Wanted: the threaded ring that holds an air cylinder's adjusting needle in the cap. Depths are from the cap's outer face, and nothing of the ring may stand above it.

- The cap's hole is tapped M8 x 0.75 to 5.85 deep. Its floor is at 7 mm, 7.25 in diameter, with a central opening of 5.8.
- The needle is threaded M4 x 0.5. Its head ends between 1 mm above and 1 mm below the face. A 4.9 mm collar beneath it must be stopped at depth 7.
- Needle and ring go in together, so the ring is tightened to 2 Nm from outside with the needle in its middle, and must come out the same way for service.
- A fitter may turn the needle onto its seat with 0.5 Nm, which pushes the ring outward with about 625 N.
- 40,000 a year.

The ring is a hollow screw, turned from 303 stainless bar with an M8 x 0.75 thread outside and M4 x 0.5 inside.

It is 6.7 mm long, 0.3 mm less than the depth of the hole. Its foot, 7 mm in diameter, seats on the hole's floor while its top is nominally 0.3 mm below the cap's face. That fixes the height of the underside, where the needle's collar stops. The outer thread is 4.4 mm long and ends before the tapped length does, so the foot seats first.

The 0.3 mm is there for tolerances: with ±0.2 mm on the hole's depth and ±0.1 mm on the ring, the top of a 7 mm ring could stand 0.3 mm above the cap. At 6.7 ±0.1 mm the top is at worst flush, and at most 0.6 mm below the face.

The needle stands in the middle, so an ordinary key cannot be used. A hex recess 5.05 mm across flats and 2 mm deep takes a hollow key that passes over the 4 mm needle. A relief drilled to 2.5 mm below the ring's top gives the broach room. Below it about 3.9 mm of M4 thread remains to carry the 625 N, roughly one thread diameter.

A 6.2 mm countersink leads the key in.

The part in CadQuery (millimetres):

```python
"""Needle retainer. z = 0 is flush with the cap."""

from math import radians, tan
import cadquery as cq

DRILL_POINT = 118
SMALL_EDGE = 0.2
RETAINER_M = 8
RETAINER_L, RETAINER_SUNK = 6.7, 0.3  # sunk, so that tolerances never lift its top above the cap
NEEDLE_M = 4
RECESS_D = 6.2
RETAINER_THREAD_L, RETAINER_FOOT_D = 4.4, 7  # its foot seats on the floor of the tapped hole
RETAINER_KEY, RETAINER_KEY_L, RETAINER_PILOT, RETAINER_PILOT_L = 5.05, 2, 5.1, 2.5  # for a hollow key that passes over the needle
RETAINER_LEAD = (RETAINER_M - RETAINER_FOOT_D) / 2


def point(d):
    """Height of a drill's point."""
    return d / 2 / tan(radians(DRILL_POINT / 2))


def section(*corners):
    """Half section for a revolve about z, from (diameter, z) corners."""
    return cq.Workplane("XZ").polyline([(d / 2, z) for d, z in corners]).close()


def drilled(d, depth):
    """A drilled hole under z = 0, with its point."""
    return section((0, 0), (d, 0), (d, -depth), (0, -depth - point(d))).revolve(360, (0, 0), (0, 1))


key = (
    cq.Workplane("XY")
    .polygon(6, RETAINER_KEY, circumscribed=True)
    .extrude(-RETAINER_KEY_L)
    .rotate((0, 0, 0), (0, 0, 1), 30)
)

retainer = (
    section((0, 0), (RETAINER_M, 0), (RETAINER_M, RETAINER_LEAD - RETAINER_THREAD_L), (RETAINER_FOOT_D, -RETAINER_THREAD_L),
            (RETAINER_FOOT_D, -RETAINER_L), (0, -RETAINER_L))
    .revolve(360, (0, 0), (0, 1))
    .faces(">Z").edges().chamfer(SMALL_EDGE)
    .faces(">Z").workplane(origin=(0, 0, 0)).cskHole(NEEDLE_M, RECESS_D, 90)
    .cut(drilled(RETAINER_PILOT, RETAINER_PILOT_L))
    .cut(key)
    .translate((0, 0, -RETAINER_SUNK))  # built with its top at z = 0
)

result = retainer
```
